A mechanic opens this closure to change a valve in a 152 bar water pump, then screws it back. Six are used in each pump. Depths are from the machined face round the opening (mm).

- Opening: 23.5 across and 3.5 deep, then an M22 x 1.5 thread down to 14.5
- Sealed by a 19 x 2.5 O-ring in the opening
- A plastic valve cage ends at a depth of 12 and must be kept from rising
- The next closure is 30 away, centre to centre
- Pressure acts over the full 23.5, pulsating
- Turned with a socket, many times over its life
- Water up to 60 °C
- 36,000 a year

Pressure tries to blow the plug out with 15.2 x 434 mm² = 6.6 kN. I forge it in CW617N brass, which gives a solid hexagon without cutting it from bar, then turn the flange, neck and thread in one chucking.

The stem is 12 mm long and so ends at the cage. That leaves about 7.3 mm of full thread. Taking half the pitch cylinder as metal, the shear is 6,600 / 241 mm² = 27 MPa.

Above the thread, the neck is 19.5 mm across. It leaves the O-ring a 2 mm gap in the opening, a 20% squeeze, and gives the thread a clean run-out.

The flange is 29.5 mm across, so it covers the opening and still clears the next one by 0.5 mm. The hexagon is 24 mm across flats, which leaves room beside the next one for a socket up to 32 mm outside. A dish in its top, 14 mm wide and 6 mm deep, saves brass where nothing is loaded.

CAD program (CadQuery, mm):

```python
"""Valve plug."""

import math

import cadquery as cq

DRAFT = 1.5
PLUG_TAP = (22, 1.5, 14.5)
MOUTH_DEPTH = 3.5
PLUG_AF, PLUG_H, PLUG_FLANGE_D, PLUG_FLANGE_T, PLUG_DISH_D, PLUG_DISH_DEPTH = 24, 10.5, 29.5, 4, 14, 6
PLUG_L, NECK_D = 12, 19.5


def stem_profile():
    """The threaded stem of the valve plug, from its tip to the neck for the O-ring."""
    r, neck = PLUG_TAP[0] / 2, NECK_D / 2
    return [(r - 1.2, -PLUG_L), (r, 1.2 - PLUG_L), (r, -MOUTH_DEPTH), (neck, -MOUTH_DEPTH), (neck, 0)]


def plug_head():
    """The forged hexagon of a valve plug, with its dish."""
    top = (
        cq.Workplane("XY", origin=(0, 0, PLUG_FLANGE_T))
        .polygon(6, (PLUG_AF - 2 * 1.5) / math.cos(math.pi / 6))
        .offset2D(1.5)
        .extrude(PLUG_H - PLUG_FLANGE_T, taper=DRAFT)
    )

    r, floor = PLUG_DISH_D / 2, PLUG_H - PLUG_DISH_DEPTH
    slope = math.atan2(PLUG_DISH_DEPTH, 0.8)
    setback = 4.5 * math.tan(slope / 2)
    dish = (
        cq.Workplane("XZ")
        .moveTo(0, floor)
        .lineTo(r - 0.8 - setback, floor)
        .tangentArcPoint(
            (r - 0.8 + setback * math.cos(slope), floor + setback * math.sin(slope)),
            relative=False,
        )
        .lineTo(r, PLUG_H)
        .lineTo(0, PLUG_H)
        .close()
        .revolve(360, (0, 0, 0), (0, 1, 0))
    )
    return top.cut(dish).faces(">Z").edges().fillet(0.8)


plug = (
    cq.Workplane("XZ")
    .polyline([
        (0, -PLUG_L),
        *stem_profile(),
        (PLUG_FLANGE_D / 2, 0),
        (PLUG_FLANGE_D / 2, PLUG_FLANGE_T),
        (0, PLUG_FLANGE_T),
    ])
    .close()
    .revolve(360, (0, 0, 0), (0, 1, 0))
    .union(plug_head())
)

result = plug
```
